The electronics cover of a farm robot weighs about 3 kg and is lifted off often. Design the piece that holds it to the chassis at each of four points.
- The chassis rail is a round steel tube, 22 mm outside, running lengthwise. Its axis is 135 mm from the robot's centre line and 470 mm above the floor.
- The cover's upright side is 120 mm from the centre line, inboard of the rail. It has a captive M6 nut at 498 mm height.
- The screw goes in from outside, with a 12 mm washer.
- Both the chassis and the cover are welded, so allow a millimetre of error in every direction.
- Vibration, rain and mud.
- We need 40 a year.

The rail's inner side is at 124 mm and the cover at 120 mm, which leaves 4 mm. A flat 3 mm plate fits there with 1 mm over, and a shim can fill that at each screw.

S235 welds directly to the rail. The plate is laser-cut, 30 mm wide and 48 mm high, with 5 mm corners. It starts 8 mm below the rail's axis, so the line where tube and plate touch lies within the plate and can be welded along its full width. It needs no bend.

The hole is 28 mm above the rail's axis, clear of the tube for washer and key. At 8 mm it gives an M6 screw 1 mm of play all round, and the 12 mm washer still covers it.

The model, in CadQuery:

```python
"""Shell tab, drawn lying flat. The origin is the hole's centre; x runs along the rail, y up, z through the plate."""

import cadquery as cq

STEEL_T = 3
TAB_W = 30
TAB_SCREW_Z = 498
SHELL_FOOT = 462

bottom = SHELL_FOOT - TAB_SCREW_Z
top = 12

result = (
    cq.Workplane("XY")
    .center(0, (bottom + top) / 2)
    .rect(TAB_W, top - bottom)
    .extrude(STEEL_T)
    .edges("|Z")
    .fillet(5)
    .cut(cq.Workplane("XY").circle(4).extrude(STEEL_T))
)
```
